- Body of a hand-held pipe cutter: carries the cutting wheel, guides the slide that presses the tube on it, and holds a folding deburring blade. Light to carry.
- Datum: feed axis y = 0, x towards the wheel, z = 0 mid-plane.
- Feed screw M10 × 1.5; its Ø12 collar retracts to x −2.
- Wheel Ø19.6 at x 73.7, hub Ø12.2 × 5.94. Axle Ø4.96 to z −4.8, then M4; head Ø6.6 from z 9.5.
- Slide: T-groove 17.7 × 2.36, roof y −16.47; hooks x 37–44.2 and, far side, 57.5–62.5; front x 66.5. Moves −30.8 to +2; dropped on at −37.3.
- Blade 2 thick between Ø10 washers 0.65 high, on a 3 × 10 pin at (27.2, −36.1); folded, it reaches 53 forward, 15 up. Ø4 stud at (20.2, −28.8). A second 3 × 10 pin, at (76.6, −28.4), ties the slot's walls.
- Tube up to Ø32.
- 690 N cutting, 1,800 N at full grip, along the feed axis.
- Damp sites; 10,000 a year.

The load opens a C, and the shape has to hold a thread, a rail and two slots. Die-cast zinc gives all of that in one piece at this volume. Only the rail, the wheel's seat and the holes are cut afterwards.

- The back is 10 mm thick, to suit the pins. The jaw grows to 23 mm, where the axle needs bearing length.
- The wheel's seat is milled 6.0 mm wide, leaving 0.06 mm of side play.
- The T-rail is 17.6 × 2.3 mm. It starts at x 7.2, so that the slide's rear hooks drop in behind it, and a notch in its far flange admits the third.
- A step at x 68.5 stops the slide.
- The throat's corner has a 2.5 mm radius, and two ribs of about 3 mm cross the recesses behind it. At 1,800 N it is still estimated near yield, so it needs an endurance test.
- The blade slot flares at its mouth to lead the washers in, and forked ribs centre them.

The part in build123d (millimetres):

```python
"""Frame."""

import functools
import math
from build123d import *

DRAFT, CORE_DRAFT, PANEL_DRAFT, STOCK = 1.5, 1, 35, 0.3
DRILL_POINT = math.tan(math.radians(31))  # depth of a drill's cone for each mm of radius
FRAME_T, FRAME_EDGE_R = 10, 2.3
HEEL_AT, HEEL_LEAN, HEEL_R, GATE_LAND = (-24.5, -10), 1, 35, 8
BACK = [(20, -47.9), (60.5, -48), (89.5, -30), (93.5, 2), (71.5, 17)]  # ends of tangent arcs
NOSE_R, NOSE_TURN, JAW_X, THROAT_Y, THROAT_R = 2.8, 115, 73, -16.7, 2.5
BOSS_REAR, BOSS_FRONT, BOSS_D, BOSS_END_D, BOSS_BLEND = -28, -1, 21.6, 16.4, 14
DOME_AT, DOME_R, DOME_H = (75, 1), 26, 10.7
JAW_T, JAW_BOSS_D = 23, 11.2
RAIL_FROM, RAIL_TOP, RAIL_H, RAIL_W = 7.2, -16.5, 2.3, 17.6
RAIL_TO, RAIL_ROOT = 64, 0.2  # the root stays as cast beside the milled underside
LAND_TO, LAND_W = 66.8, 9  # the rail's top runs on, to carry the slide's nose when it is screwed against the stop
STOP_X, STOP_TOP, STOP_R, STOP_BLEND = 68.5, -13.8, 1, 2
STOP_FOOT_R = 0.8
PANEL_AT, PANEL_L, PANEL_W, PANEL_DEPTH = (50, -26), 47, 7, 0.4
CORE_TILT = 20
WHEEL_ROOM = [(-40, 57), (87, 7.5), (91, -3), (90.5, -17.5), (-40, 26)]
BLADE_ROOM, BLADE_ROOM_W = [(-10, -85), (16.7, -20.9), (70, -20.9), (76, -18), (89, -22.5), (68, -85)], 3.3
CRADLE_GAP, CRADLE_W, CRADLE_D = 2.8, 13, 10.2  # a forked rib on each wall centres a wave washer on the pivot
FLARE_FROM, FLARE_ANGLE = 9, 10  # from this far off the pivot the slot opens out, to lead the wave washers in
FRAME_WALL, RECESS_R = 3.5, 1.5
RECESSES = [[(-21, -9), (-19.5, -17), (-6, -17), (-6, -9)],  # the ribs between them brace the throat's corner
            [(-18.5, -20.5), (-14, -29.5), (-5, -36), (-5, -20.5)],
            [(-2, -37), (5, -39.5), (12.5, -22), (-2, -22)]]
SEAT_L, SEAT_W, SEAT_R, SEAT_DEPTH, SEAT_TILT = 17, 6, 2.5, 6.5, 35  # milled faces for the wheel's hub
FEED_LEAD, CORE_PRINT = (3.3, 4), 8  # radii of the pin that cores the feed hole, and its ends in the die
COLLAR_SEAT_D, COLLAR_SEAT_DEPTH = 12.6, 1  # takes the thrust collar when the jaw is wide open
PIVOT_AT, TIE_AT, STUD_AT = (27.2, -36.1), (76.6, -28.4), (20.2, -28.8)
PIN_D = 3
PRESS_FIT = 0.03
STUD_HOLE = 4.1
WHEEL_X = 73.7
WHEEL_D = 19.6
WHEEL_BORE = 5
HEAD_H = 2
HEAD_SEAT_D = 7
AXLE_SHANK_L = 14.3
AXLE_THREAD = 4
AXLE_HEAD_GAP = 0.3
AXLE_BORE_DEPTH = HEAD_H + AXLE_SHANK_L
BORE_LEAD, THREAD_LEAD = (1.9, 2.2), (1.45, 1.15)  # radii of the cored holes for the axle
SLIDE_REAR = 36.5
NOSE_LIP_X = 60
NOTCH_L = 5.8
ENTRY = BOSS_FRONT + 0.2 - SLIDE_REAR  # the slide goes on hard against the boss, behind its working stroke
THREAD_D = 10
BASE = (Align.CENTER, Align.CENTER, Align.MIN)
HANGING = (Align.CENTER, Align.CENTER, Align.MAX)
SEAT = Plane(Pos(WHEEL_X, 0) * Rot(0, 0, 180 - SEAT_TILT) * Plane.YZ.location).offset(-SEAT_DEPTH)
WASHER_SEAT = Pos(PIVOT_AT) * Rot(0, 0, 270 - CORE_TILT)  # its X points out of the blade's slot


def pad(x0, x1, y0, y1, corner_r, height, edge_r):
    """A drafted block with round corners and edges, standing on the parting plane."""
    with BuildPart() as block:
        with BuildSketch():
            with Locations(((x0 + x1) / 2, (y0 + y1) / 2)):
                RectangleRounded(x1 - x0, y1 - y0, corner_r)
        extrude(amount=height, taper=DRAFT)
        fillet(block.edges().group_by(Axis.Z)[-1], edge_r)
    return block.part


def drilled(*steps):
    """A stepped hole down from the origin; each (diameter, depth) ends in the drill's cone."""
    with BuildPart() as hole:
        for d, depth in steps:
            Cylinder(d / 2, depth, align=HANGING)
            with Locations((0, 0, -depth)):
                Cone(0, d / 2, d / 2 * DRILL_POINT, align=HANGING)
    return hole.part


def core_wall(at, width, way):
    """The drafted wall of a room that is `width` wide at `at`; its X points the way that the core draws out."""
    return Plane(Pos(*at, width / 2) * Rot(0, 0, way) * Rot(0, -CORE_DRAFT, 0))


def side_core(corners, wall):
    with BuildPart() as room:
        with BuildSketch():
            with BuildLine():
                FilletPolyline(corners, radius=2, close=True)
            make_face()
        extrude(amount=FRAME_T, dir=(0, 0, 1))
        split(bisect_by=wall, keep=Keep.BOTTOM)
        fillet(room.faces().sort_by(Axis.Z)[-1].edges(), 0.6)
        mirror(about=Plane.XY)
    return room.part


def wheel_room():
    return side_core(WHEEL_ROOM, core_wall((WHEEL_X, 0), SEAT_W - 2 * STOCK, 180 - CORE_TILT))


def blade_room():
    outer = CRADLE_W / 2
    with BuildPart() as room:
        add(side_core(BLADE_ROOM, core_wall(PIVOT_AT, BLADE_ROOM_W, 270 - CORE_TILT)))
        with BuildSketch(core_wall(PIVOT_AT, CRADLE_GAP, 270 - CORE_TILT)):
            Polygon((-20, -outer - 0.5), (2, -outer), (2, outer), (-20, outer + 0.5), align=None)
            Circle(CRADLE_D / 2, mode=Mode.SUBTRACT)
            Polygon((0, -CRADLE_D / 2), (3, -outer), (3, outer), (0, CRADLE_D / 2), align=None, mode=Mode.SUBTRACT)
        rib = extrude(amount=1, mode=Mode.PRIVATE)
        add([rib, rib.mirror(Plane.XY)], mode=Mode.SUBTRACT)
        with BuildSketch(Plane(WASHER_SEAT * Plane.YZ.location).offset(FLARE_FROM)):
            RectangleRounded(CRADLE_W, BLADE_ROOM_W, 0.6)
        extrude(amount=30, taper=-FLARE_ANGLE)
    return room.part


def feed_core():
    with BuildPart() as pin:
        with Locations(Plane.YZ.offset(BOSS_FRONT - COLLAR_SEAT_DEPTH)):
            Cone(*FEED_LEAD, BOSS_FRONT - BOSS_REAR + CORE_PRINT, align=HANGING)
            Cone(COLLAR_SEAT_D / 2, COLLAR_SEAT_D / 2 + STOCK, CORE_PRINT, align=BASE)
    return pin.part


def recess(corners):
    with BuildPart() as room:
        with BuildSketch(Plane.XY.offset(FRAME_T / 2 - FRAME_WALL)):
            with BuildLine():
                FilletPolyline(corners, radius=RECESS_R, close=True)
            make_face()
        extrude(amount=JAW_T / 2, dir=(0, 0, -1))
        draft(room.faces().filter_by(lambda f: abs(f.normal_at().Z) < 0.5), Plane(room.faces().sort_by(Axis.Z)[-1]), 2)
        fillet(room.edges().group_by(Axis.Z)[-1], 1)
    return room.part


def frame_heel():
    return JernArc(HEEL_AT, Vector(0, -1).rotate(Axis.Z, HEEL_LEAN), HEEL_R, 90 - HEEL_LEAN - CORE_TILT)


def frame_outline():
    heel = frame_heel()
    with BuildSketch() as outline:
        with BuildLine():
            add(heel)
            arc = PolarLine(heel @ 1, GATE_LAND, -CORE_TILT)
            for end in BACK:
                arc = TangentArc(arc @ 1, end, tangent=arc % 1)
            nose = JernArc(arc @ 1, arc % 1, NOSE_R, NOSE_TURN)
            hook = PolarLine(nose @ 1, JAW_X - (nose @ 1).X, direction=nose % 1, length_mode=LengthMode.HORIZONTAL)
            corners = [hook @ 1, (JAW_X, THROAT_Y), (BOSS_FRONT, THROAT_Y), (BOSS_FRONT, BOSS_D), (BOSS_REAR, BOSS_D), (BOSS_REAR, HEEL_AT[1]), HEEL_AT]
            Polyline(corners)
        make_face()
        for corner, radius in zip(corners, (2, 1.2, THROAT_R, 3, 3, 3, 0.4)):
            fillet(outline.vertices().sort_by_distance(corner)[0], radius)
    return outline.sketch


def end_stop():
    """A step on the parting plane; its foot blends into the throat and its top into the jaw."""
    rear, jaw, low, high = RAIL_TO - 3, JAW_X + 0.05, THROAT_Y - 5, STOP_TOP + 5
    corners = [(rear, THROAT_Y), (rear, low), (jaw + 5, low), (jaw + 5, high), (jaw, high), (jaw, STOP_TOP), (STOP_X, STOP_TOP), (STOP_X, THROAT_Y)]
    with BuildPart() as stop:
        with BuildSketch():
            with BuildLine():
                FilletPolyline(corners, radius=[STOP_R] * 5 + [STOP_BLEND, STOP_R, STOP_FOOT_R], close=True)
            make_face()
        extrude(amount=FRAME_T / 2, dir=(0, 0, 1))
        draft(stop.faces().filter_by(lambda f: abs(f.normal_at().Z) < 0.5), Plane.XY, DRAFT)
        fillet(stop.edges().group_by(Axis.Z)[-1], 0.8)
    return stop.part


@functools.cache
def frame_casting():
    """The frame as it leaves the die, with stock on the rail and the wheel's seat."""
    rear, front, half = BOSS_REAR - 3, BOSS_FRONT + 3, FRAME_T / 2
    with BuildPart() as frame:
        # Barrel-shaped boss, blended into the back
        with BuildSketch():
            with BuildLine():
                barrel = ThreePointArc((rear, BOSS_END_D / 2), ((rear + front) / 2, BOSS_D / 2), (front, BOSS_END_D / 2))
                Polyline(barrel @ 1, (front, 0), (rear, 0), barrel @ 0)
            make_face()
        revolve(axis=Axis.X, revolution_arc=180)
        with Locations((rear, -60)):
            Box(front - rear, 60, half, align=Align.MIN)
        fillet(frame.edges().sort_by_distance(((rear + front) / 2, -BOSS_D / 2, half))[0], BOSS_BLEND)
        # Back and domed jaw, trimmed to the outline and rounded
        with Locations((front, -60)):
            Box(100, 90, half, align=Align.MIN)
        with Locations((*DOME_AT, DOME_H - DOME_R)):
            Sphere(DOME_R)
        split(bisect_by=Plane.XY)
        fillet([e for e in frame.edges().filter_by(GeomType.CIRCLE) if (e.arc_center - Vector(*DOME_AT, half)).length < 0.01], 2)
        extrude(frame_outline(), JAW_T, dir=(0, 0, 1), taper=DRAFT, mode=Mode.INTERSECT)
        walls = [e for f in frame.faces() if abs(f.normal_at().Z - math.sin(math.radians(DRAFT))) < 1e-3 for e in f.edges()]
        fillet([e for e in walls if walls.count(e) == 1 and e.center().Z > 1], FRAME_EDGE_R)
        # Wheel boss, rail and end stop
        with BuildSketch():
            with Locations((WHEEL_X, 0)):
                Circle(JAW_BOSS_D / 2)
        extrude(amount=JAW_T / 2, taper=DRAFT)
        add(pad(RAIL_FROM, RAIL_TO, RAIL_TOP - RAIL_H - 2 * STOCK, RAIL_TOP + 2 * STOCK, 1.4, RAIL_W / 2 + STOCK, 1))
        fillet(frame.edges(Select.NEW).sort_by(SortBy.LENGTH)[-1], 0.4)
        add(pad(RAIL_TO - 3, LAND_TO, THROAT_Y - 3, RAIL_TOP + 2 * STOCK, 0.8, LAND_W / 2, 0.5))
        add(end_stop())
        mirror(about=Plane.XY)
        # Notch in the far flange, name panel, cored rooms, and the cored leads of the holes
        with BuildSketch(Plane.XY.offset(-half - RAIL_ROOT)):
            with Locations((NOSE_LIP_X + ENTRY, RAIL_TOP)):
                Rectangle(NOTCH_L, 4 * RAIL_H)
        extrude(amount=-half, taper=-DRAFT, mode=Mode.SUBTRACT)
        with BuildSketch(Plane.XY.offset(half)):
            with Locations(PANEL_AT):
                SlotOverall(PANEL_L, PANEL_W)
        extrude(amount=-PANEL_DEPTH, taper=PANEL_DRAFT, mode=Mode.SUBTRACT)
        add([wheel_room(), blade_room(), *map(recess, RECESSES), feed_core()], mode=Mode.SUBTRACT)
        with Locations((WHEEL_X, 0, JAW_T / 2)):
            Cylinder(HEAD_SEAT_D / 2, HEAD_H + AXLE_HEAD_GAP, align=HANGING, mode=Mode.SUBTRACT)
            Cone(*BORE_LEAD, JAW_T / 2, align=HANGING, mode=Mode.SUBTRACT)
        with Locations((WHEEL_X, 0)):
            Cone(*THREAD_LEAD, JAW_T / 2, align=HANGING, mode=Mode.SUBTRACT)
    return frame.part


with BuildPart() as frame:
    add(frame_casting())
    # The rail is milled on top, flanks and underside
    with BuildSketch(Plane.YZ.offset(RAIL_FROM - 1)):
        with Locations((RAIL_TOP + 1, 0)):
            Rectangle(RAIL_H + 3, RAIL_W + 2, align=(Align.MAX, Align.CENTER))
        with Locations((RAIL_TOP, 0)):
            Rectangle(RAIL_H, RAIL_W, align=(Align.MAX, Align.CENTER), mode=Mode.SUBTRACT)
            Rectangle(RAIL_H + 3, FRAME_T + 2 * RAIL_ROOT, align=(Align.MAX, Align.CENTER), mode=Mode.SUBTRACT)
    extrude(amount=LAND_TO - RAIL_FROM + 1.5, mode=Mode.SUBTRACT)
    with Locations(Pos(BOSS_FRONT + 1, 0) * Rot(0, 90, 0)):
        Cylinder(THREAD_D / 2, BOSS_FRONT - BOSS_REAR + 2, align=HANGING, mode=Mode.SUBTRACT)
    with BuildSketch(SEAT):
        RectangleRounded(SEAT_L, SEAT_W, SEAT_R)
    extrude(amount=WHEEL_D, mode=Mode.SUBTRACT)
    with Locations((WHEEL_X, 0, JAW_T / 2)):
        add(drilled((WHEEL_BORE, AXLE_BORE_DEPTH), (AXLE_THREAD, JAW_T + 1)), mode=Mode.SUBTRACT)
    with Locations(PIVOT_AT, TIE_AT):
        Hole((PIN_D - PRESS_FIT) / 2, FRAME_T)
    with Locations(STUD_AT):
        Hole(STUD_HOLE / 2, FRAME_T)

result = frame.part
```
